Frame of a seated two-wheeled balancing scooter, inside its plastic body. Datum, mm: x forward, y left, z up from the floor.
- Axles: Ø16 along y at x0, z100; clamp plates press on their flats at z93.5, M8 at x±18, y±143/±165
- Seat column: foot x−50…62, y±25, z172, hollow within x−46…58, y±19.3, save 8 mm round the bolts; M8 at x−40/52, y±15.5; cable hole Ø17 at x17
- Battery: 72×210×56, top z140.2, x−46; tray M4 at x−64/−28, y±123, z118
- Main board: M3 at x7/54, y±35/±103, z134; twelve transistors, M3, x80.5, pitch 16, z139.5
- Foot switches: M3 at x19/51, y±113, z126; flags at x6
- Pedal springs: Ø4 at x±62, y±108, z146.5; body screws x±72, y±166
- Close the body's side openings: x±62, y±180, up to z164, and down onto the foam gasket on the seam of the body's lower half, y±182, squeezed to z128.5
- Parking leg: 5 thick, washer 2, M6 at x−97, y−16, z63
- Load: 1,000 N on the column or the pedals, wheels at y±223.5; rain from above
- 10,000 a year

The rider bends this frame between the wheels, and everything hangs from it. At 10,000 a year a die pays, so it is one A380 casting, milled only at the axle seats, the clamp bolts' bosses and the leg's fork, then drilled and tapped.

It is an inverted tray, 180 × 360 mm, so it roofs the electrics. The plate is 3.5 mm thick, with a skirt and ribs down to z 116. Just outside the column's pedestal the moment is 500 N × 196 mm = 98 N·m; over about 2,600 mm³ that is 38 MPa.

The pedestal is hollow, and its bolts go up through a 6 mm roof. Each axle lies in a half-round seat. The bolt bosses end at z 94.1, 0.6 mm short of the clamp plate, so the bolts press the plate on the axle's flat and not on the casting.

Small pips on top keep the transistors' screw holes blind, so rain stays out. A fork with a 6.6 mm slot hangs down for the leg, and its roof is the leg's stop.

The model, in FreeCAD:

```python
"""Chassis. Die-cast inverted tray, with a pedestal for the column, a seat for each axle and the stand's fork.
It roofs the electrics: rain that passes pedals and column runs off its edges, and out of the holes in the plastic body's floor."""

import math
import FreeCAD as App
import Part
from FreeCAD import Vector

TYRE_R = 100
AXLE_Z = TYRE_R
AXLE_D = 16
AXLE_FLAT = 6.5
BODY_Y = 183
LIP = 2.5
STRIP_ROOM = 1.4
SIDE_WINDOW = (62, 164)  # half length and top of the opening behind each wheel
END_SEAM_Z = 124.6
PEDAL_Y = 108
BUFFER_X = 62
FLAG_X = 6
FLAG_Y = 113
CHASSIS_X, CHASSIS_Y, CHASSIS_TOP, CHASSIS_T, SKIRT_Z = 90, 180, 146.5, 3.5, 116
CHASSIS_UNDER = CHASSIS_TOP - CHASSIS_T
CHASSIS_SCREWS = [(sx * 72, sy * 166) for sx in (1, -1) for sy in (1, -1)]
CLAMP_BOLT_X = 18
CLAMP_BOLT_Y = (143, 165)
CLAMP_Z = AXLE_Z - AXLE_FLAT
CLAMP_SEAT = CLAMP_Z + 0.6  # the plate stays clear of the bosses, so the four bolts, at 10 N m, press it on the flat with 25 kN
CLAMP_BOLTS = [(sx * CLAMP_BOLT_X, sy * y) for sy in (-1, 1) for y in CLAMP_BOLT_Y for sx in (-1, 1)]
BATTERY_X = -46
TRAY_FLANGE_Z = 118
TRAY_SCREWS = [(BATTERY_X + x, y) for x in (-18, 18) for y in (-123, 123)]
BOARD_Z = 134
BOARD_SCREWS = [(x, y) for x in (7, 54) for y in (-103, -35, 35, 103)]
FET_X = 80.5
FET_YS = [16 * k - 88 for k in range(12)]
LEDGE_Z = 139.5
FET_SCREWS = [(FET_X, y) for y in FET_YS]
M3, M3_SHORT, M4 = (3, 2.5, 7.5, 9), (3, 2.5, 7, 7.8), (4, 3.3, 10, 12)  # blind holes: size, drill, depth of the thread, depth of the hole
FOOT_BOARD_Z = 126
FOOT_SCREW_X = (13, 45)
FOOT_SCREWS = [(FLAG_X + x, s * FLAG_Y) for s in (-1, 1) for x in FOOT_SCREW_X]
BUFFERS = [(x, s * PEDAL_Y) for s in (-1, 1) for x in (-BUFFER_X, BUFFER_X)]
STAND_X = -97
STAND_Y = -16
STAND_Z = 63
STAND_TOWER, STAND_FORK, STAND_STOP = (-9, 11, 8.5), 3.3, 8.6  # about the pivot: from x, to x and half width at the foot; the slot's half width and roof
POCKET_Z = 77
FORK_FOOT = STAND_Z - 8.5
SPIGOT_X = 17
SPIGOT_Y = 19
RISER_D = 17
FOOT_X = (-50, 62)
FOOT_Y = 25
FOOT_Z = 172
FOOT_BOLTS = [(x, y) for x in (-40, 52) for y in (-15.5, 15.5)]


def tan(degrees):
    return math.tan(math.radians(degrees))


def oblong(x0, x1, y0, y1, z, r=0):
    """A level rectangular wire, with corners rounded to r."""
    if not r:
        return Part.makePolygon([Vector(x0, y0, z), Vector(x1, y0, z), Vector(x1, y1, z), Vector(x0, y1, z), Vector(x0, y0, z)])
    centres = [(x1 - r, y1 - r), (x0 + r, y1 - r), (x0 + r, y0 + r), (x1 - r, y0 + r)]
    arcs = [Part.makeCircle(r, Vector(x, y, z), Vector(0, 0, 1), 90 * i, 90 * i + 90) for i, (x, y) in enumerate(centres)]
    edges = []
    for arc, after in zip(arcs, arcs[1:] + arcs[:1]):
        edges += [arc, Part.LineSegment(arc.Vertexes[-1].Point, after.Vertexes[0].Point).toShape()]
    return Part.Wire(edges)


def pegs(places, root, tip, d, draft=0):
    """Upright bosses or holes, d across at the tip and wider toward the root by the draft."""
    length, way = abs(tip - root), Vector(0, 0, tip - root)
    if draft:
        return [Part.makeCone(d / 2 + length * tan(draft), d / 2, length, Vector(x, y, root), way) for x, y in places]
    return [Part.makeCylinder(d / 2, length, Vector(x, y, root), way) for x, y in places]


def tapped(places, z, kind):
    """Blind holes for machine screws."""
    size, drill, thread, depth = kind
    return pegs(places, z, z + thread, size) + pegs(places, z, z + depth, drill)


def block(x0, x1, y0, y1, root, tip, draft, r=0):
    """An upright pad, rib or pocket that has these sizes at its root and narrows toward its tip."""
    x0, x1, y0, y1 = min(x0, x1), max(x0, x1), min(y0, y1), max(y0, y1)
    d = abs(tip - root) * tan(draft)
    ends = [oblong(x0, x1, y0, y1, root, r), oblong(x0 + d, x1 - d, y0 + d, y1 - d, tip, r - d if r else 0)]
    return Part.makeLoft(ends, True, True)


def fork_outline(z, grow=0):
    """The stand's fork, which hangs from the chassis through the lower shell, at a height."""
    back, front, half = (v + math.copysign(1, v) * (grow + (z - FORK_FOOT) * tan(1)) for v in STAND_TOWER)
    return STAND_X + back, STAND_X + front, STAND_Y - half, STAND_Y + half


def axle_bed(y, half=20):
    """The round-topped channel that seats an axle."""
    r = AXLE_D / 2
    y -= half
    arc = Part.Arc(Vector(-r, y, AXLE_Z), Vector(0, y, AXLE_Z + r), Vector(r, y, AXLE_Z)).toShape()
    sides = Part.makePolygon([Vector(r, y, AXLE_Z), Vector(r, y, 90), Vector(-r, y, 90), Vector(-r, y, AXLE_Z)])
    return Part.Face(Part.Wire([arc] + sides.Edges)).extrude(Vector(0, 2 * half, 0))


CHASSIS_HOLES = [(BOARD_SCREWS, BOARD_Z, M3), (FOOT_SCREWS, FOOT_BOARD_Z, M3), (FET_SCREWS, LEDGE_Z, M3_SHORT), (TRAY_SCREWS, TRAY_FLANGE_Z, M4)]

roof, seat, root = FOOT_Z - 6, CLAMP_SEAT, CHASSIS_UNDER + 1

# tray, pedestal and spigot
chassis = block(-CHASSIS_X, CHASSIS_X, -CHASSIS_Y, CHASSIS_Y, CHASSIS_TOP, SKIRT_Z, 1.5, 8)
chassis = chassis.fuse(block(FOOT_X[0] - 3, FOOT_X[1] + 3, -FOOT_Y - 2.5, FOOT_Y + 2.5, CHASSIS_TOP, FOOT_Z, 1.5, 8))
chassis = chassis.fuse(block(0, 2 * SPIGOT_X, -SPIGOT_Y, SPIGOT_Y, FOOT_Z, FOOT_Z + 3, 3, 6)).removeSplitter()
chassis = chassis.cut(block(3.8 - CHASSIS_X, CHASSIS_X - 3.8, 3.8 - CHASSIS_Y, CHASSIS_Y - 3.8, SKIRT_Z, CHASSIS_UNDER, 1.5, 5))
chassis = chassis.cut(block(FOOT_X[0] + 1, FOOT_X[1] - 1, 1.5 - FOOT_Y, FOOT_Y - 1.5, CHASSIS_UNDER, roof, 1.5, 5)).removeSplitter()

# ribs and bosses
ribs = [
    block(-7.6, -3, -CLAMP_BOLT_Y[0], CLAMP_BOLT_Y[0], root, SKIRT_Z, 1.5),
    block(-8.2, -2.4, -FOOT_Y, FOOT_Y, roof + 1, CHASSIS_UNDER, 1.4),
    block(66, CHASSIS_X - 2, -98, 98, root, LEDGE_Z, 3),
]
slope = [(STAND_X - 10, root), (-40, root), (-40, FOOT_Z + 2), (STAND_X - 10, CHASSIS_TOP + 4)]
gusset = Part.Face(Part.makePolygon([Vector(x, -50, z) for x, z in slope + slope[:1]])).extrude(Vector(0, 100, 0))
for s in (1, -1):
    ribs += [block(2 - CHASSIS_X, CHASSIS_X - 2, s * CLAMP_BOLT_Y[0] - 2.3, s * CLAMP_BOLT_Y[0] + 2.3, root, SKIRT_Z, 1.5)]
    ribs += [block(-CLAMP_BOLT_X, CLAMP_BOLT_X, s * y - 3.6, s * y + 3.6, root, seat, 1.2) for y in CLAMP_BOLT_Y]
    ribs += [block(x - 2.3, x + 2.3, s * CLAMP_BOLT_Y[0], s * (CHASSIS_Y - 2), root, SKIRT_Z, 1.5) for x in (-CLAMP_BOLT_X, CLAMP_BOLT_X)]
    ribs += [block(-SIDE_WINDOW[0] - 3, SIDE_WINDOW[0] + 3, s * (CHASSIS_Y - 3.2), s * (CHASSIS_Y - 0.1), CHASSIS_TOP, SIDE_WINDOW[1] + 1, 1.5)]  # closes the shell's side opening
    ribs += [block(0.1 - SIDE_WINDOW[0], SIDE_WINDOW[0] - 0.1, s * (CHASSIS_Y - 2), s * (BODY_Y + 0.3), CHASSIS_TOP, END_SEAM_Z + LIP + STRIP_ROOM, 1.5)]  # bears on the seam's gasket
    ribs += [block(FLAG_X - 5, FLAG_X + 5, s * FLAG_Y - 8.5, s * FLAG_Y + 8.5, CHASSIS_TOP, CHASSIS_TOP + 3, 3, 3)]  # dam round the flag's slot
    y = STAND_Y + s * 8
    ribs += [block(STAND_X - 6, FOOT_X[0] + 2, y - 2, y + 2, CHASSIS_TOP, FOOT_Z - 3, 1).common(gusset)]
ribs += [block(*fork_outline(CHASSIS_TOP), CHASSIS_TOP, FORK_FOOT, 1, 4.6)]
chassis = chassis.fuse(ribs + pegs(CLAMP_BOLTS, root, seat, 14.5, 1.2)).removeSplitter()
chassis = chassis.fuse(pegs(BOARD_SCREWS, root, BOARD_Z, 6.5, 2) + pegs(FOOT_SCREWS, root, FOOT_BOARD_Z, 6.2, 1.5) + pegs(TRAY_SCREWS, root, TRAY_FLANGE_Z, 8.4, 1.5)).removeSplitter()
chassis = chassis.fuse(pegs(FET_SCREWS, CHASSIS_TOP, CHASSIS_TOP + 2.3, 6, 5)).removeSplitter()  # these keep the transistors' holes blind

# cast holes and pockets
chassis = chassis.cut(pegs(CLAMP_BOLTS, CHASSIS_TOP, 119, 7.5, 1.5) + pegs(FOOT_BOLTS, roof, FOOT_Z, 8.6, 2) + pegs(CHASSIS_SCREWS, CHASSIS_UNDER, CHASSIS_TOP, 3.9, 3) + pegs(BUFFERS, CHASSIS_UNDER, CHASSIS_TOP, 4, 3))
chassis = chassis.cut([
    block(3, 2 * SPIGOT_X - 3, 3.5 - SPIGOT_Y, SPIGOT_Y - 3.5, roof, FOOT_Z - 0.5, 2, 4),
    *pegs([(SPIGOT_X, 0)], roof, FOOT_Z + 3, RISER_D, 2),
    block(FOOT_X[0] - 6, FOOT_X[0] + 10, -2, 2, FOOT_Z, FOOT_Z - 1.5, 5),
])  # cable hole and drain
chassis = chassis.cut([block(FLAG_X - 2.5, FLAG_X + 2.5, s * FLAG_Y - 6, s * FLAG_Y + 6, CHASSIS_UNDER, CHASSIS_TOP + 3, 2, 1.5) for s in (1, -1)])
chassis = chassis.cut(block(*fork_outline(CHASSIS_TOP, -4.3), CHASSIS_TOP, POCKET_Z, 1, 3))
chassis = chassis.cut([axle_bed(s * sum(CLAMP_BOLT_Y) / 2) for s in (1, -1)])

# machined holes and the fork's slot
chassis = chassis.cut(pegs(CLAMP_BOLTS, seat, seat + 18.2, 8) + pegs(CLAMP_BOLTS, seat, seat + 21, 6.8))  # M8
chassis = chassis.cut([hole for places, z, kind in CHASSIS_HOLES for hole in tapped(places, z, kind)])
chassis = chassis.cut([
    Part.makeBox(26, 2 * STAND_FORK, STAND_Z + STAND_STOP - 50, Vector(STAND_X - 12, STAND_Y - STAND_FORK, 50)),
    Part.makeCylinder(6.1 / 2, 24, Vector(STAND_X, STAND_Y - 12, STAND_Z), Vector(0, 1, 0)),
])

result = chassis.removeSplitter()
Part.show(result)
```
